- Purpose: holds the last reducer and its motor on the front of a robot's wrist, in line with each other.
- Datum: the wrist's front face, on the twist axis; distances forward in mm.
- Wrist: bore Ø60, 2.5 deep; four M4 threads on a 62 square.
- Earth: from the housing to the wrist through the four corner screws, each on a toothed washer Ø8 × 0.5.
- Motor, inside the wrist: face at −2, pilot Ø30, two M4 on Ø46.
- Reducer: back of its flange at 9, flange Ø70, eight M3 on Ø64; behind that a pilot Ø54, 5.5 long.
- Shaft seal 56 × 72 × 3.5 round the reducer's output.
- The tool flange starts to turn at 25.5. A Ø4 gauge pin must line the two up at 39.5 radius.
- The wrist swings in a gap 84 wide.
- Loads: 23 N·m peak twist; 7 kg, 139 ahead of the datum and 60 off the axis.
- Coolant spray; 1,000 a year.

Motor and reducer share one shaft line, so their two seats must be concentric. I mill the housing from 6061-T6 plate and bore both from the front in one set-up. The piece is small and mostly bores, so a casting would save little.

The foot is 79 mm square and 6 mm thick, inside the 84 mm gap. A 2 mm spigot of Ø60 centres it on the wrist. From the foot rises a Ø78 barrel to 25 mm, 0.5 mm short of the turning flange. That leaves 3 mm of wall round the Ø72 seal.

The reducer's Ø54 bore ends 3 mm in front of the datum, 0.5 mm clear of its pilot. The 5 mm of wall left behind it holds the motor's M4 threads. Tool weight tips the foot with 68.7 × √(0.139² + 0.06²) = 10.4 N·m. The worst tilt is toward a corner, where the pulled screw takes 10.4 / (2 × 0.0438) = 119 N.

A notch in the front rim takes the gauge pin; there the wall beside the seal is down to 1.5 mm. The outside is painted, all but the four washer seats on the foot, which stay bare to earth the housing.

The part in OpenSCAD (millimetres):

```openscad
// J6 housing.

$fn = 180;

FIT = 0.04;
LEAD = 0.5;
CLEAR_M4 = 4.5;
GAUGE = 4; // at its origin, a gauge pin lies in a notch on each side of a joint's seam
NOTCH_DEEP = 1.5;
NOTCH_LONG = 4.5;
CENTRE = [[0, 0]];

// M100 motor
M100_PILOT = 30;
M100_PCD = 46;
M100_SCREW = 4;
M100_SCREWS = 2;

// R14 reducer
R14_D = 70;
R14_PCD = 64;
R14_SCREW = 3;
R14_SCREWS = 8;
R14_PILOT = 54;
R14_BACK = 18;
R14_LENGTH = 23.5;

LOCK_WASHER = 0.5;
WASHER_SEAT_D = 8.5;
NOSE_D = 78;
NOSE_SQUARE = 79;
NOSE_CORNER = 9;
NOSE_FOOT = 6;
NOSE_LONG = 25;
NOSE_FLOOR = 9;
NOSE_CHAMFER = 1;
NOSE_SCREWS = [for (x = [-31, 31], y = [-31, 31]) [x, y]];
NOSE_PILOT = 60;
NOSE_SPIGOT = 2;
J6_SEAL_D = 72;
J6_SEAL_DEEP = 3.5;

pilot = NOSE_FLOOR - (R14_LENGTH - R14_BACK) - 0.5;
eps = 0.01;

// Evenly spaced spots on a circle; phase is the first one's part of a step.
function ring(pcd, count, phase = 0.5) =
    [for (k = [0 : count - 1])
        let (t = 360 * (k + phase) / count)
        pcd / 2 * [cos(t), sin(t)]];

// A round pocket, spot face or hole.
module recess(top, floor, d, spots = CENTRE) {
    for (p = spots)
        translate([p[0], p[1], floor])
            cylinder(d = d, h = top - floor + LEAD);
}

// An H7 seat with a lead-in.
module bored(top, floor, d) {
    r = d / 2;
    translate([0, 0, top])
        rotate_extrude()
            polygon([
                [0, LEAD], [r + 2 * LEAD, LEAD], [r, -LEAD],
                [r, floor - top], [0, floor - top]
            ]);
}

// A round-bottomed notch in a rim of this radius.
module origin_notch(top, radius, angle) {
    recess(top, top - NOTCH_LONG, GAUGE,
        ring(2 * (radius - NOTCH_DEEP) + GAUGE, 1, angle / 360));
}

module tapped(top, depth, m, spots) {
    recess(top, top - depth, m, spots);
}

module nose_outline() {
    offset(r = NOSE_CORNER)
        square(NOSE_SQUARE - 2 * NOSE_CORNER, center = true);
}

module nose() {
    linear_extrude(NOSE_FOOT)
        nose_outline();
    translate([0, 0, NOSE_FOOT - eps])
        cylinder(d = NOSE_D, h = NOSE_LONG - NOSE_CHAMFER - NOSE_FOOT + eps);
    translate([0, 0, NOSE_LONG - NOSE_CHAMFER])
        cylinder(d1 = NOSE_D, d2 = NOSE_D - 2 * NOSE_CHAMFER, h = NOSE_CHAMFER);
    translate([0, 0, -NOSE_SPIGOT])
        cylinder(d = NOSE_PILOT - FIT, h = NOSE_SPIGOT + eps);
}

module j6_housing_cuts() {
    // seal seat
    bored(NOSE_LONG, NOSE_LONG - J6_SEAL_DEEP, J6_SEAL_D);
    // reducer pocket
    recess(NOSE_LONG - J6_SEAL_DEEP, NOSE_FLOOR, R14_D + 0.4);
    origin_notch(NOSE_LONG, NOSE_D / 2, 180);
    // reducer pilot
    bored(NOSE_FLOOR, pilot, R14_PILOT);
    // motor pilot
    bored(pilot, -NOSE_SPIGOT - 1, M100_PILOT);
    // washer seats
    recess(NOSE_FOOT, NOSE_FOOT - LOCK_WASHER, WASHER_SEAT_D, NOSE_SCREWS);
    // corner screws
    recess(NOSE_FOOT, -1, CLEAR_M4, NOSE_SCREWS);
    // reducer
    tapped(NOSE_FLOOR, NOSE_FLOOR + 1, R14_SCREW, ring(R14_PCD, R14_SCREWS));
    // motor
    tapped(pilot, pilot + NOSE_SPIGOT + 1.5, M100_SCREW,
        ring(M100_PCD, M100_SCREWS, 0.25));
}

difference() {
    nose();
    j6_housing_cuts();
}
```
